An infrared obstacle sensor looks out through the nose of a robot's bumper. Please design the window that covers it. It should hide the sensor from view and pass its light.

Measure from the robot's vertical axis and the floor. The bumper's wall there runs from radius 162.6 to 164.3 mm, taken at 19 mm height, and leans inward by 0.6 degrees. Its opening is 90.2 x 26.2 mm with 6.1 mm corners, centred on the nose 40 mm up. The wall is ABS, and the window goes in from behind.

The sensor's lenses end 155 mm from the axis, and the bumper moves 3.5 mm toward them. The bumper's foot stands about 1 mm further out and meets upright furniture first, but a rail at the window's height strikes the window itself: 3.3 kg at 0.3 m/s, 60,000 robots a year. It must sit flush, with no edge to catch.

The window takes direct knocks of 0.5 x 3.3 x 0.3² = 0.15 J, so I choose polycarbonate over the more brittle acrylic. A dark infrared-passing grade hides the sensor. The part is moulded with polished faces.

The front is 90 x 26 mm, 0.1 smaller than the opening all round. It follows the bumper's curve and lean at radius 164.3, so it lies flush.

Behind the wall, a flange reaches 2.5 mm past the front on every side and is 1.2 mm thick. It bears on the wall's inner face and is welded there. A knock pushes the window inward, so the weld must hold it. A weld also leaves no screws or clips in view. It is made by ultrasound. On a smooth flange the energy would spread over the whole 2.4 mm of overlap with the wall, and the joint would melt late and unevenly. So pointed ridges 0.5 mm high run along the middle of the overlap on all four sides, and stop at the round corners, where the flange only bears on the wall. They melt first and spread to a film of about 0.5 x 0.57 / 2 / 2.4 = 0.06 mm, so the front stays flush. The part is drawn as moulded, with its ridges whole.

The middle is 2.9 mm thick. Its back lies near radius 161, which leaves about 2 mm to the lenses when the bumper is fully in.

CAD program (CadQuery, mm):

```python
"""Window."""

import math

import cadquery as cq

THICK = 2.4  # the bumper wall's inner face lies so far inside BODY_R
DEEP = 0.6  # draft of tall walls
OUT = 230  # outlines are drawn out to here, past the bumper
BODY_R = 165
BUMPER_TOP = 77
BUMPER_FOOT = 19
STEP = 0.7  # the bumper's face round the window lies so far inside BODY_R
WINDOW = (90, 26)
WINDOW_Z = 40
RIDGE = [(0, -0.5), (0.4, 0.2), (0, 0.6), (-0.4, 0.2)]  # section of the weld's ridges: across, and inward from the flange's face; 0.5 stands out, the rest is rooted in the flange
RIDGE_MIDDLE = 1.3  # the ridges run so far outside the window's front, in the middle of the overlap
RIDGE_END, RIDGE_SIDE = 13.9, 16.6  # angles from the nose at which the long ridges end, and at which the short ones stand


def window_outline(grow=0):
    """The window's rounded rectangle, drawn through the bumper's front."""
    return (
        cq.Workplane("XZ", origin=(0, -140, WINDOW_Z))
        .rect(WINDOW[0] + 2 * grow, WINDOW[1] + 2 * grow)
        .extrude(OUT - 140)
        .edges("|Y")
        .fillet(6 + grow)
    )


def bumper_skin(outer, inner):
    """A conical shell between two insets from the bumper's face."""
    top = BUMPER_TOP + 1
    lean = (top - BUMPER_FOOT) * math.tan(math.radians(DEEP))
    return (
        cq.Workplane("XZ")
        .polyline([
            (BODY_R - inner, BUMPER_FOOT),
            (BODY_R - outer, BUMPER_FOOT),
            (BODY_R - outer - lean, top),
            (BODY_R - inner - lean, top),
        ])
        .close()
        .revolve(360, (0, 0), (0, 1))
    )


def weld_ridges():
    """Pointed ridges along the four sides of the flange's front face, up to its round corners. They melt into the joint."""
    nose = cq.Location((0, THICK - BODY_R, BUMPER_FOOT), (1, 0, 0), -DEEP)  # its z runs up the flange's front face
    middle, reach, half = WINDOW_Z - BUMPER_FOOT, WINDOW[1] / 2 + RIDGE_MIDDLE, WINDOW[1] / 2 - 6
    ridges = []
    for s in (1, -1):
        section = [(nose * cq.Location((0, y, middle + s * reach + x))).toTuple()[0][1:] for x, y in RIDGE]
        ridges.append(
            cq.Workplane("YZ")
            .polyline(section)
            .close()
            .revolve(2 * RIDGE_END, (0, 0), (0, 1))
            .rotate((0, 0, 0), (0, 0, 1), -RIDGE_END)
        )
    upright = cq.Workplane("XY", origin=(0, 0, middle - half)).polyline(RIDGE).close().extrude(2 * half).val()
    for s in (1, -1):
        turn = cq.Location((0, 0, 0), (0, 0, 1), s * RIDGE_SIDE)
        ridges.append(cq.Workplane(obj=upright.moved(turn * nose)))
    return ridges


window = window_outline().intersect(bumper_skin(STEP, THICK + 0.5))
window = window.union(window_outline(2.5).intersect(bumper_skin(THICK, THICK + 1.2)))  # welding flange
for ridge in weld_ridges():
    window = window.union(ridge)

result = window
```
